The lower shell of a caged toy quadcopter carries motors, board and battery, and ties them to the guard. Millimetres; origin on the body's axis at the cover joint, z up, nose toward -y.
- Motors: cans 7 dia x 16, tops at z 9.4, radius 36, azimuths 45, 135, 225, 315. Two 0.6 leads each, hidden.
- Board: 25.4 wide, y -22.2 to 18.6, underside z -2.5; 1.2 x 3.5 tapping screws at (±8.5, -19), (±11.2, 1.3).
- Battery: 19.5 wide, z -14.2 to -3.4, nose y -15.2, leaves toward +y. Its latch is 24 wide, with barbs down to z -7.9 at y 17.7 to 21.2.
- Guard: 2.4 pins at radius 59.2, azimuths 54 + 72k, in pockets 2 high about z -1, whose round outer ends are 4.7 dia about radius 58.9.
- Cover: rim 27.4 wide, y -23.3 to 26.3, with eight snap loops: four body walls, four pods.
- Load: 11 N down on the bay.
- The maker's moulds have no slides.
- 200,000 a year.

Four motors at 90 degrees must reach five pins at 72, so I link the pods with a ring, 72 mm inside and 1.7 x 2 mm in section, and run five struts from it. Each strut is 1.9 x 2 mm and flares into a 4.5 mm eye as deep as the guard's pocket. With 11 N shared by five, each carries 2.2 N. The ring twists between the pods and can't be trusted to hold a strut's root level, so I count the full 21.5 mm from ring to pin: about 47 N mm, or 46 MPa on the rounded section.

Dry PA6 takes that, but damp PA6 yields at about 45 MPa, so the struts as drawn have no reserve. They must be 3 mm wide instead of 1.9, which brings them down to 27 MPa, before the mould is cut. PA6 also holds the pressed motors. Each seat measures 6.9 mm at the can's foot and opens upward with its draft. Four ribs hold the can above its leads, which rise in a duct and follow the hollow arm.

Most walls are 0.8 mm. The rear wall is 1.3 mm, because it holds the battery down and stops its latch. Notches in the tub's floor take the barbs, and two lips keep the battery's nose down. The mouth is wide only above the tub's floor, so the latch passes one way up. Ramps on walls and pods catch the cover's loops. Every opening is a shut-off along the pull.

The part in CadQuery (millimetres):

```python
"""Frame."""

import math
import cadquery as cq

BALL_Z = 56  # centre of the ball-shaped guard above the floor
CELLS = 5
SECTOR = 360 / CELLS
CAGE_TURN = 90  # the guard's halves meet in a zigzag seam with five high and five low runs; azimuth of the first high one
SEAM_Z = 9.2  # the seam runs this far above and below the centre
LUG_AT = 59.2
SPIGOT_D = 2.4
SCREW_L = 3.5
PILOT_D = 0.95
FIT = 0.1  # a moulding's tolerance
PLAY = 2 * FIT  # where two mouldings nest
SPLIT_Z = 47.8
WALL = 0.8
LINTEL_T = 1.3  # the tub's rear wall, which holds the battery down and stops its latch
DRAFT = 0.7
BODY_W, BODY_FRONT, BODY_REAR, BODY_CORNER = 27.4, -23.3, 26.3, 2
BODY_L, BODY_Y = BODY_REAR - BODY_FRONT, (BODY_REAR + BODY_FRONT) / 2
TUB_H = 7.9
BAY_W, BAY_FRONT, BAY_REAR, BAY_H = 21.6, -16.3, 24.75, 15
BAY_SLOTS, BAY_SLOT_W, BAY_SLOT_PITCH, BAY_SLOT_Y = 6, 1.1, 2.4, (-10.5, 23.5)
BAY_WINDOW_Y = (2, 21.5)
LEAD_IN, LEAD_IN_L = 0.4, 0.8  # on the edges that the battery meets on its way in
GUIDE_Y, GUIDE_L, GUIDE_IN = -8.5, 3, 8.7  # a lip on each side keeps the battery's nose down
ROTOR_AT = 36
ROTORS = {"front left": (315, 1), "rear left": (45, -1), "rear right": (135, 1), "front right": (225, -1)}  # azimuth; 1 turns anticlockwise from above
ARM_ROOT = 14
ARM_W = 4.4
ARM_DOWN = 2.7
ARM_CHAMFER = 0.9
POD_D = 9.2
POD_DOWN = 9.4
POD_WINDOW_W, POD_WINDOW_AT = 2.3, 3.2
POD_WINDOW_DOWN = 4.2
DUCT_AT, DUCT_W = 29.8, 3.2  # the leads rise in a duct on the pod's inner side
CLIP_AT, CLIP_GAP = 24, 1.3  # two ribs in each arm keep its pair of leads
RING_IN, RING_W, RING_H = 36, 1.7, 2
STRUT_W, STRUT_ROUND = 1.9, 0.6
STRUT_Z = BALL_Z - SEAM_Z - SPLIT_Z  # ring and struts lie level with the seam's low runs
EYE_D, EYE_AT, EYE_BLEND = 4.5, 58.9, 1.2  # each strut ends in an eye of its full depth, clamped between two lugs
BARB = 0.35
SIDE_LOOP_Y = -0.8
BODY_LOOPS = [((0, BODY_FRONT), 270, 6.2, 3.4, 2.9),
              ((0, BODY_REAR), 90, 6.2, 3.4, 2.1),  # shorter, to clear the battery
              ((BODY_W / 2, SIDE_LOOP_Y), 0, 6.2, 3.4, 2.9), ((-BODY_W / 2, SIDE_LOOP_Y), 180, 6.2, 3.4, 2.9)]
POD_LOOP = (5.0, 2.8, 1.8)
MOTOR_D = 7
MOTOR_L = 16
MOTOR_TOP = 9.4
MOTOR_FOOT = MOTOR_TOP - MOTOR_L
MOTOR_SEAT_D, SEAT_DRAFT = 6.9, 0.55  # at the can's foot; the press takes out the play, and the can stands between ribs and the cover's lip
BOARD_Z = -2.5
GYRO_Y = 1.3
FRONT_SCREWS, GYRO_SCREWS = [(-8.5, -19), (8.5, -19)], [(-11.2, GYRO_Y), (11.2, GYRO_Y)]
BOARD_SCREWS = FRONT_SCREWS + GYRO_SCREWS
BOSS_D = 2.6
CASE_TOP = -3.4
SLIDE_PLAY = 0.3  # over the welded lid, and behind the latch's barbs
LATCH_IN = 10
LATCH_W = 2
LATCH_OUT = LATCH_IN + LATCH_W
BARB_L = 3.5
LATCH_CATCH = BAY_WINDOW_Y[1]


def turn(angle):
    return cq.Location((0, 0, 0), (0, 0, 1), angle)


ARMS = [turn(azimuth) for azimuth, _ in ROTORS.values()]
PODS = [arm * cq.Location((ROTOR_AT, 0, 0)) for arm in ARMS]
STRUTS = [turn(CAGE_TURN + SECTOR * (k + 0.5)) for k in range(CELLS)]
LOOPS = [(cq.Location((*at, 0)) * turn(facing), *sizes) for at, facing, *sizes in BODY_LOOPS] + [(pod * cq.Location((POD_D / 2, 0, 0)), *POD_LOOP) for pod in PODS]


def lean(height, angle=DRAFT):
    return height * math.tan(math.radians(angle))


def copies(part, places):
    """The part at each of the places."""
    return cq.Workplane().newObject([shape.moved(place) for place in places for shape in part.vals()])


def cone(bottom, top, height):
    """A cone that hangs down from the origin; takes radii."""
    return cq.Workplane(obj=cq.Solid.makeCone(bottom, top, height, cq.Vector(0, 0, -height)))


def drafted_tub(y, width, length, rounded, top, depth):
    """A block with rounded corners that narrows downwards."""
    outline = cq.Sketch().rect(width, length).vertices().fillet(rounded)
    return cq.Workplane(origin=(0, y, top)).placeSketch(outline).extrude(-depth, taper=DRAFT)


def flared_block(x, y, width, length, top, depth, angle):
    """A block that widens downwards from the given size."""
    wider = 2 * lean(depth, angle)
    return cq.Workplane(origin=(x, y, top - depth)).rect(width + wider, length + wider).extrude(depth, taper=angle)


def arm(height, inset=0, end=ROTOR_AT - POD_D / 2 + 0.7):
    """Half an arm along +x, above or below the split, or the channel inside it."""
    half, high = ARM_W / 2 - inset, height - math.copysign(inset, height)
    edge = ARM_CHAMFER - 0.6 * inset
    side = [(half, 0), (half, high - math.copysign(edge, height)), (half - edge, high)]
    return (
        cq.Workplane("YZ", origin=(ARM_ROOT, 0, 0))
        .polyline([*side, *[(-y, z) for y, z in reversed(side)]])
        .close()
        .extrude(end - ARM_ROOT)
    )


def duct(inset=0):
    """The duct beside a pod, about +x, or the room inside it."""
    length, width, height = ROTOR_AT - DUCT_AT - inset, DUCT_W - 2 * inset, POD_DOWN - WALL
    narrower = 2 * lean(height)
    return (
        cq.Workplane(origin=((DUCT_AT + inset + ROTOR_AT) / 2, 0, inset - WALL))
        .slot2D(length, width)
        .workplane(offset=-height)
        .slot2D(length - narrower, width - narrower)
        .loft(ruled=True)
    )


def pod_window(start, length, rounded):
    """A groove down the outside of a pod, about +x, that breaks into its bore."""
    half, flared = POD_WINDOW_W / 2, POD_WINDOW_W / 2 + lean(abs(length))
    return (
        cq.Workplane("YZ", origin=(POD_WINDOW_AT, 0, 0))
        .polyline([(half, start), (flared, start + length), (-flared, start + length), (-half, start)])
        .close()
        .extrude(2)
        .edges("|X")
        .edges(">Z")
        .fillet(rounded)
    )


def snap_catch(opening, depth):
    """The ramp on the frame that a loop drops over; it ends short of the loop's bar, so that the catch always closes."""
    half = opening / 2 - PLAY
    return (
        cq.Workplane("XZ", origin=(0, half, 0))
        .polyline([(-0.5, 0), (0, 0), (BARB + FIT, STRUT_Z), (BARB + FIT, PLAY - depth), (-0.5, PLAY - depth)])
        .close()
        .extrude(2 * half)
    )


def strut():
    """A rounded bar along +x that flares into its eye; a boss gives the eye flat faces for the lugs to bear on."""
    eye = cq.Workplane(origin=(EYE_AT, 0, 0))
    return (
        cq.Workplane()
        .box(EYE_AT, STRUT_W, RING_H, centered=(False, True, True))
        .union(eye.cylinder(RING_H, EYE_D / 2))
        .edges("|Z")
        .filter(lambda edge: 1 < edge.Center().x < EYE_AT)
        .fillet(EYE_BLEND)
        .faces("|Z")
        .edges()
        .filter(lambda edge: edge.Center().x > 1)
        .fillet(STRUT_ROUND)
        .union(eye.cylinder(RING_H, EYE_D / 2 - FIT))
        .cut(cq.Workplane(origin=(LUG_AT, 0, 0)).cylinder(2 * RING_H, (SPIGOT_D + PLAY) / 2))
    )


def brace():
    """The ring that links the pods, and its five struts."""
    return (
        cq.Workplane()
        .cylinder(RING_H, RING_IN + RING_W)
        .union(copies(strut(), STRUTS))
        .cut(cq.Workplane().cylinder(2 * RING_H, RING_IN))
        .translate((0, 0, STRUT_Z))
    )


def guide_shafts():
    """The room under the two guide lips, with a lead-in at the rear."""
    top, inner, outer, half = CASE_TOP + SLIDE_PLAY, GUIDE_IN - FIT, BAY_W / 2 - WALL - FIT / 2, GUIDE_L / 2 + FIT
    shafts = cq.Workplane()
    for way, start in ((1, inner), (-1, -outer)):
        shaft = flared_block(way * (inner + outer) / 2, GUIDE_Y, outer - inner, 2 * half, top, BAY_H + top, 0.5)  # out through the bay's floor
        lead_in = (
            cq.Workplane("YZ", origin=(start, 0, 0))
            .polyline([(GUIDE_Y, top), (GUIDE_Y + half, top), (GUIDE_Y + half, top + LEAD_IN)])
            .close()
            .extrude(outer - inner)
        )
        shafts = shafts.add(shaft.union(lead_in))
    return shafts


def frame_room():
    """Tub, bay, arm channels, ducts and motor seats, less the bosses, ribs and guides that stand in them."""
    channel = arm(-ARM_DOWN, WALL, ROTOR_AT - MOTOR_D / 2 - 0.2)
    bay_front, bay_rear, bay_half = BAY_FRONT + WALL, BODY_REAR - LINTEL_T - lean(TUB_H), BAY_W / 2 - WALL
    deep = WALL - TUB_H - BOARD_Z

    room = drafted_tub(BODY_Y + (WALL - LINTEL_T) / 2, BODY_W - 2 * WALL, BODY_L - WALL - LINTEL_T, BODY_CORNER - WALL, 0, TUB_H - WALL)
    bay = (
        cq.Workplane(origin=(0, (bay_front + bay_rear) / 2, WALL - TUB_H))
        .rect(2 * bay_half, bay_rear - bay_front)
        .extrude(TUB_H - BAY_H, taper=DRAFT)
    )

    def mouth_outline(flare):
        side = [(bay_half + flare, WALL - TUB_H), (bay_half + flare - lean(BAY_H - TUB_H + flare), WALL - BAY_H - flare)]
        return [*side, *[(-x, z) for x, z in reversed(side)]]

    bay_mouth = (  # the mouth flares
        cq.Workplane("XZ", origin=(0, BAY_REAR - LEAD_IN_L, 0))
        .polyline(mouth_outline(0))
        .close()
        .workplane(offset=-LEAD_IN_L)
        .polyline(mouth_outline(LEAD_IN))
        .close()
        .loft(ruled=True)
    )
    room = room.union(bay).union(bay_mouth).union(copies(channel, ARMS))

    clip = cq.Workplane().box(WALL, ARM_W / 2, ARM_DOWN, centered=(True, True, False))
    clip_places = [place * cq.Location((CLIP_AT, way * (CLIP_GAP + ARM_W / 2) / 2, -ARM_DOWN)) for place in ARMS for way in (1, -1)]
    room = room.cut(copies(clip, clip_places)).union(copies(duct(WALL), ARMS))

    mouth = MOTOR_SEAT_D / 2 + lean(-MOTOR_FOOT, SEAT_DRAFT)  # press seat for the 7 mm can
    seat = cone(mouth - lean(POD_DOWN - WALL, SEAT_DRAFT), mouth, POD_DOWN - WALL).union(cone(mouth - 0.05, mouth + 0.2, 0.5))
    rib = cq.Workplane().box(1.6, WALL, POD_DOWN, centered=(True, True, False))  # the can stands on four ribs, over its leads
    rib_places = [pod * turn(angle) * cq.Location((MOTOR_D / 2, 0, MOTOR_FOOT - POD_DOWN)) for pod in PODS for angle in (55, 90, 270, 305)]
    room = room.union(copies(seat, PODS)).cut(copies(rib, rib_places))

    boss = cone(BOSS_D / 2 + lean(TUB_H), BOSS_D / 2, TUB_H)
    room = room.cut(copies(boss, [cq.Location((x, y, BOARD_Z)) for x, y in FRONT_SCREWS]))
    for x, y, width, length in (  # the other two bosses and the guides lean on the side walls
        (bay_half + lean(-deep), GYRO_Y, BODY_W / 2 - bay_half, BOSS_D),
        (GUIDE_IN, GUIDE_Y, BAY_W / 2 - GUIDE_IN, GUIDE_L),
        (GUIDE_IN, GUIDE_Y, BODY_W / 2 - GUIDE_IN, WALL),
    ):
        for way in (1, -1):
            room = room.cut(flared_block(way * (x + width / 2), y, width, length, BOARD_Z, WALL - deep, 0.5))

    pilot = cq.Workplane().circle(PILOT_D / 2).extrude(-SCREW_L).union(cone(PILOT_D / 2, PILOT_D / 2 + 0.2, 0.3))
    return room.union(copies(pilot, [cq.Location((x, y, BOARD_Z)) for x, y in BOARD_SCREWS]))


beam, room, ring, shafts = arm(-ARM_DOWN), frame_room(), brace(), guide_shafts()
groove, lintel = pod_window(-POD_WINDOW_DOWN, -POD_DOWN, 0.7), CASE_TOP + SLIDE_PLAY
catches = [(place, snap_catch(opening, depth)) for place, _, opening, depth in LOOPS]

# tub
frame = drafted_tub(BODY_Y, BODY_W, BODY_L, BODY_CORNER, 0, TUB_H).faces("<Z").edges().fillet(0.5)

# battery bay
frame = frame.union(
    drafted_tub((BAY_FRONT + BODY_REAR - LINTEL_T) / 2, BAY_W, BODY_REAR - LINTEL_T - BAY_FRONT, 0.6, WALL - TUB_H, BAY_H + WALL - TUB_H)
)

# arms, pods, ducts and ring
pod_body = cone(POD_D / 2 - lean(POD_DOWN), POD_D / 2, POD_DOWN)
frame = frame.union(copies(beam, ARMS)).union(copies(pod_body, PODS)).union(copies(duct(), ARMS)).union(ring)
for place, catch in catches:
    frame = frame.union(copies(catch, [place]))

frame = frame.cut(room).cut(shafts)
frame = frame.cut(copies(groove, [pod * turn(angle) for pod in PODS for angle in (0, 120, 240)]))

# the battery's mouth: its latch passes only above the tub's floor, so it goes in one way up
frame = frame.cut(flared_block(0, BAY_REAR + 3 / 2, 2 * (LATCH_OUT + PLAY), 3, lintel, BAY_H, DRAFT))

# lead-in under the lintel
frame = frame.cut(
    cq.Workplane("YZ", origin=(-LATCH_OUT - PLAY, 0, 0))
    .polyline([(BODY_REAR - LEAD_IN_L, lintel), (BODY_REAR, lintel), (BODY_REAR, lintel + LEAD_IN)])
    .close()
    .extrude(2 * (LATCH_OUT + PLAY))
)

# notches in the tub's floor for the latch's barbs
notch_l = BARB_L + 2 * SLIDE_PLAY
frame = frame.cut(
    cq.Workplane(origin=(0, LATCH_CATCH - notch_l / 2, -TUB_H))
    .box(2 * (LATCH_OUT + SLIDE_PLAY), notch_l, WALL, centered=(True, True, False))
)

# slotted floor
frame = frame.cut(
    cq.Workplane(origin=(0, sum(BAY_SLOT_Y) / 2, -BAY_H))
    .rarray(BAY_SLOT_PITCH, 1, BAY_SLOTS, 1)
    .rect(BAY_SLOT_W, BAY_SLOT_Y[1] - BAY_SLOT_Y[0])
    .extrude(WALL)
)

# a window in each side of the bay
frame = frame.cut(
    cq.Workplane(origin=(0, sum(BAY_WINDOW_Y) / 2, -BAY_H))
    .pushPoints([(way * (BAY_W / 2 + 0.05), 0) for way in (1, -1)])
    .rect(2 * WALL + 0.5, BAY_WINDOW_Y[1] - BAY_WINDOW_Y[0])
    .extrude(BAY_H - TUB_H, taper=DRAFT)
)

result = frame
```
